A wall cutter needs a housing for a right-angle bevel drive, with the crossing of the upright spindle axis and motor axis as datum. The spindle's upper 608 bearing sits from 8 to 15 mm up; below are a 69 mm crown wheel reaching up to -7 mm and a bearing cap whose 74 mm rim, 5 mm thick, ends at -28 mm against a mounting deck with M5 holes on a 60 mm square. The motor axis is level and leans 15 degrees away from the wall; its plate seats 44 mm out, with a 32 mm pilot and four M5 screws, and the pinion reaches in to 17 mm. The wall passes 43 mm from the spindle, and a hood and cable clip need M5 threads on the top and back. Drag is 150 N with 5 N m peak torque, in wet dust, 300 a year.

The gears need bores that stay true to each other, and the wall leaves only 43 mm. At 300 a year I mill the case from a 6061-T6 block, since a casting would need a tool and still have to be bored.

The block is 78 mm wide and 52 mm high, so it clears the wall by 4 mm. Cap seat, 71 mm gear room and upper bearing seat are all cut from below in one clamping, which keeps both spindle bearings in line. At their thinnest the walls are 2 mm at the cap's rim and 3.5 mm round the gear room.

The bearing seat is 21.99 mm, a light press for the 608. A relief above it leaves a closed roof 7.8 mm thick, so no upper seal is needed.

The motor face is milled at 15 degrees with the case tilted in soft jaws. Its 32 mm bore, 28 mm deep, centres the motor plate and clears the end of the pinion's shaft by 1 mm.

The model, in build123d:

```python
"""Gear case."""

import math
from build123d import *

B608 = (8, 12.5, 22, 7)  # bore, inner ring, outside, width
BEARING_FIT = 0.008  # k5 on a shaft, K7 in a housing
END_PLAY = 0.2
MOTOR_LEAN = 15  # away from the wall
CASE_BACK = 40  # gear case
CASE_HALF = 39
CASE_NOSE = 44
CASE_Z = (-28, 24)
CASE_SCREWS = 60
CASE_ROOM = (71, -6)  # diameter and ceiling of the crown wheel's room
CASE_RELIEFS = (28, 16)  # under and over the top bearing
NOSE_BORE = 32
NOSE_DEPTH = 28
NOSE_SCREWS = [(z, y) for z in (-7, 14) for y in (-22, 22)]
TOP_BEARING_Z = 8
CAP_FLANGE = (74, 5)
HOOD_POSTS = [(-24, 22), (24, 22)]
CLIP_AT = (-20, -22)
CLIP = (22, 12, 8)  # pitch of its screws, height, what it squeezes the cable to
CORE = {4: 3.3, 5: 4.2, 6: 5, 8: 6.8, 16: 14}  # tap drills
BLIND_THREAD = 10  # depths of tapped holes
END_THREAD = 13
NOSE_THREAD = 9.5
CASE_ROOF = TOP_BEARING_Z + B608[3] + END_PLAY
CLIP_SCREWS = [(CLIP_AT[0], CLIP_AT[1] + s * CLIP[0] / 2) for s in (-1, 1)]
X, Y, Z = Vector(1, 0, 0), Vector(0, 1, 0), Vector(0, 0, 1)
UP = (Align.CENTER, Align.CENTER, Align.MIN)
DOWN = (Align.CENTER, Align.CENTER, Align.MAX)
CUT = Mode.SUBTRACT


def polar(radius, angle):
    return radius * math.cos(math.radians(angle)), radius * math.sin(math.radians(angle))


def facing(origin, z):
    """The place whose Z points along z."""
    return Plane(origin, Y if abs(z.X) > 0.9 else X, z).location


def half_section(*points):
    """The outline of a turned piece, as (radius, z)."""
    with BuildSketch(Plane.XZ) as section:
        Polygon(*points, align=None)
    return section.sketch


def drilled(d, depth):
    """A blind hole below z = 0, with the drill's point."""
    with BuildPart() as hole:
        revolve(half_section((0, 0), (0, -depth - 0.3 * d), (d / 2, -depth), (d / 2, 0)), Axis.Z)
    return hole.part


def tapped(d, depth):
    """A blind tapped hole below z = 0, with its deeper core hole."""
    with BuildPart() as hole:
        add(drilled(CORE[d], depth + 2))
        Cylinder(d / 2, depth, align=DOWN)
    return hole.part


def nose_x(y, reach=CASE_NOSE):
    """Where the face that carries the motor crosses y."""
    lean = math.radians(MOTOR_LEAN)
    return (reach + y * math.sin(lean)) / math.cos(lean)


def motor_axis(along=0):
    """A place on the motor's axis: Z points from the spindle to the motor, X is up."""
    way = Vector(*polar(1, -MOTOR_LEAN))
    return Plane(way * along, Z, way).location


low, top = CASE_Z
with BuildPart() as case:
    with BuildSketch(Plane.XY.offset(low)) as outline:
        Polygon((-CASE_BACK, -CASE_HALF), (nose_x(-CASE_HALF), -CASE_HALF), (nose_x(CASE_HALF), CASE_HALF), (-CASE_BACK, CASE_HALF), align=None)
        fillet(outline.vertices(), 4)
    extrude(amount=top - low)
    for d, ceiling in ((CAP_FLANGE[0], low + CAP_FLANGE[1]), CASE_ROOM, (CASE_RELIEFS[0], TOP_BEARING_Z),
                       (B608[2] - BEARING_FIT, CASE_ROOF), (CASE_RELIEFS[1], CASE_ROOF + 1)):
        with Locations((0, 0, low)):
            Cylinder(d / 2, ceiling - low, align=UP, mode=CUT)
    with Locations(motor_axis(CASE_NOSE)):
        Cylinder(NOSE_BORE / 2, NOSE_DEPTH, align=DOWN, mode=CUT)
        with Locations(*NOSE_SCREWS):
            add(tapped(5, NOSE_THREAD), mode=CUT)
    with Locations(facing((0, 0, low), -Z)):
        with GridLocations(CASE_SCREWS, CASE_SCREWS, 2, 2):
            add(tapped(5, END_THREAD), mode=CUT)
    with Locations(*[Pos(x, y, top) for x, y in (*HOOD_POSTS, *CLIP_SCREWS)], facing((0, -CASE_HALF, 0), -Y)):
        add(tapped(5, BLIND_THREAD), mode=CUT)

result = case.part
```
